- Carries a helicopter rotor's lift from the gearing on its shaft up to a bearing, and turns with both.
- Shaft: Ø15, vertical, 1,550 rpm.
- Lower contact: the flat hub face of a bevel wheel, 236 above the floor.
- Upper contact: the inner ring of a ball bearing at 273. The ring is about Ø19.4 outside; the parts beyond it stand still.
- Load: 490 N along the axis at 3 g.
- The shaft must have no end play, although the stack of parts below varies by a few tenths.
- Two aircraft a year, one in each.

Only the bearing's inner ring may be touched, so the outside is 19 mm. The bore is 15.2 mm and slips over the shaft without rubbing in. This leaves a 1.9 mm wall with 102 mm² of section, and 490 N makes less than 5 MPa. Strength does not choose the material, so I take 6061 drawn tube for its weight.

The nominal length is 37 mm. Tolerances of the parts below gather here, so each sleeve is sawn a little long and its end is ground until it just fills the gap between the wheel and the bearing's inner ring: any longer, it squeezes the bearing, and any shorter, it leaves the shaft end play. That is quicker for two aircraft than holding every part in the stack to hundredths. The ends stay square and unchamfered, which keeps the full ring of contact.

CAD program (CadQuery, mm):

```python
"""Mast sleeve."""

import cadquery as cq

MAST_D = 15
MIDDLE_Z = 273
SLEEVE_FIT = MAST_D + 0.2
LAY_Z = 248
INNER_RING_D = 19
CROWN_RECESS = 12

SLEEVE_FOOT = LAY_Z - CROWN_RECESS

result = (
    cq.Workplane("XY", origin=(0, 0, SLEEVE_FOOT))
    .circle(INNER_RING_D / 2)
    .circle(SLEEVE_FIT / 2)
    .extrude(MIDDLE_Z - SLEEVE_FOOT)
)
```
